Design the fixed part of the horizontal tail for a 1 kg unmanned aircraft that cruises at 21 m/s.

Use the elevator's hinge line as datum, x aft, y to either side. The elevator is 236 mm long and 33 mm deep, about 6 mm thick at the hinge, and swings 20 degrees each way on tape 12 mm wide along the upper skin. Its nose stands 0.7 mm behind the hinge line and, from 2 mm below that line, is bevelled back at 26 degrees so that it can swing down. Tail and elevator together need at least 0.023 m², in a span of no more than 400 mm. Below and above, two nylon pieces clamp the tail between x = -59 and -8, up to 13 mm either side of the middle, and are shaped to your skin. Their 5 mm posts pass through at x = -37, y = ±9. A bought carbon strip, 240 x 3 x 1.2 mm, is to be glued in at x = -24, standing on edge.

Allow 6 N of lift, up or down. It's knocked about on landing, and flies at -60 C. 300 a year.

Bead foam takes knocks, weighs little, and moulds in cheap tools, which suits 300 a year. The section is symmetric because the tail lifts both ways, and it parts on its chord plane.

Span is 304 mm. With the elevator, the chord runs from 99 mm in the middle to 75 mm at the tips: 0.026 m². The leading edge sweeps back 9 degrees. Beads don't fill thin edges, so the nose is blunted and the trailing edge kept at 3 mm.

Foam is too soft to span this alone. A slot, open at the top, seats the carbon strip on the chord plane. With 3 N a side at about 70 mm, the strip sees 210 / 1.8 = 117 MPa, fine for carbon.

The elevator's bay leaves 6 mm at each end, and the tips outside it run back to the trailing edge. A shallow rebate sinks the hinge tape into the upper skin. Two 5.2 mm holes pass the posts, so the screws clamp nylon and don't crush foam.

The part in CadQuery (millimetres):

```python
"""Tailplane. x runs aft from the aircraft's nose, so the elevator's hinge line lies at x = 612; the chord plane lies at z = 6."""

import math
import cadquery as cq

DRAFT = 1.5
GLUE = 0.1  # bond line
TE_THICKNESS, TAIL_BLUNT = 3, 3  # the least wall that the foam fills, and so blunter noses on the thin tail surfaces
END_GAP = 6
ELEVATOR_HALF, ELEVATOR_X = 118, 612
HINGE_GAP = 1.4
HINGE_SINK = 0.5
TAPE_W, TAPE_T = 12, 0.3
ELEVATOR_LINK = {"servo_z": -12.2, "foot": (14, -4.6), "slope": 3}
POST_D = 5
TAIL_Z, TAIL_LE, TAIL_TE, TAIL_SEMISPAN, TAIL_SWEEP, TAIL_THICKNESS = 6, 546, 645, 152, 9, 0.065
TAIL_POST = (575, 9)
STIFFENER_X, STIFFENER = 588, (1.2, 240, 3)


def cos(degrees):
    return math.cos(math.radians(degrees))


def tan(degrees):
    return math.tan(math.radians(degrees))


def skin_height(s, chord, thickness, side, blunt=0):
    """Height of the upper (1) or lower (-1) skin of a four-digit aerofoil at the share s of its chord."""
    half = 5 * thickness * chord * (0.2969 * s**0.5 - 0.126 * s - 0.3516 * s**2 + 0.2843 * s**3 - 0.1036 * s**4) + s * TE_THICKNESS / 2 + blunt * s**0.5 * (1 - s) ** 12
    return side * half


def aerofoil(y, nose, tail, thickness, z=0, blunt=0):
    shares = [(1 - cos(13 * k)) / (1 - cos(13 * 12)) for k in range(-12, 13)]
    points = [cq.Vector(nose + s * (tail - nose), y, z + skin_height(s, tail - nose, thickness, 1 if k > 12 else -1, blunt)) for k, s in enumerate(shares)]
    skin = cq.Edge.makeSpline(points, parameters=list(range(25)))
    return cq.Wire.assembleEdges([skin, cq.Edge.makeLine(points[-1], points[0])])


def tail_form():
    sections = [aerofoil(y, TAIL_LE + abs(y) * tan(TAIL_SWEEP), TAIL_TE, TAIL_THICKNESS, z=TAIL_Z, blunt=TAIL_BLUNT) for y in (-TAIL_SEMISPAN, 0, TAIL_SEMISPAN)]
    return cq.Workplane(obj=cq.Solid.makeLoft(sections, True))


ELEVATOR_HINGE = (ELEVATOR_X, 0, TAIL_Z + skin_height((ELEVATOR_X - TAIL_LE) / (TAIL_TE - TAIL_LE), TAIL_TE - TAIL_LE, TAIL_THICKNESS, 1) - HINGE_SINK)
ELEVATOR_TAPE = 2 * ELEVATOR_HALF - 2


def hinge_rebate(hinge, slope, half_length):
    return (
        cq.Workplane("XY")
        .box(TAPE_W + 0.6, 2 * half_length, 4 + TAPE_T / 2, centered=(True, True, False))
        .translate((0, 0, -TAPE_T / 2))
        .rotate((0, 0, 0), (0, 1, 0), slope)
        .translate(hinge)
    )


def cut_out(hinge, half_length):
    front = [(-HINGE_GAP / 2 - 5 * tan(DRAFT), 5), (-HINGE_GAP / 2 + 20 * tan(DRAFT), -20)]
    return (
        cq.Workplane("XZ", origin=hinge)
        .polyline([*front, (80, front[-1][1]), (80, front[0][1])])
        .close()
        .extrude(half_length + END_GAP, both=True)
    )


stiffener_slot = (
    cq.Workplane("XY", origin=(STIFFENER_X, 0, TAIL_Z))
    .rect(STIFFENER[0] + GLUE, STIFFENER[1] + 1)
    .extrude(10)
)
post_holes = (
    cq.Workplane("XY", origin=(TAIL_POST[0], 0, TAIL_Z))
    .pushPoints([(0, -TAIL_POST[1]), (0, TAIL_POST[1])])
    .circle(POST_D / 2 + GLUE)
    .extrude(10, both=True)
)

result = (
    tail_form()
    .cut(cut_out(ELEVATOR_HINGE, ELEVATOR_HALF))
    .cut(hinge_rebate(ELEVATOR_HINGE, ELEVATOR_LINK["slope"], ELEVATOR_TAPE / 2 + 1))
    .cut(stiffener_slot)
    .cut(post_holes)
)
```
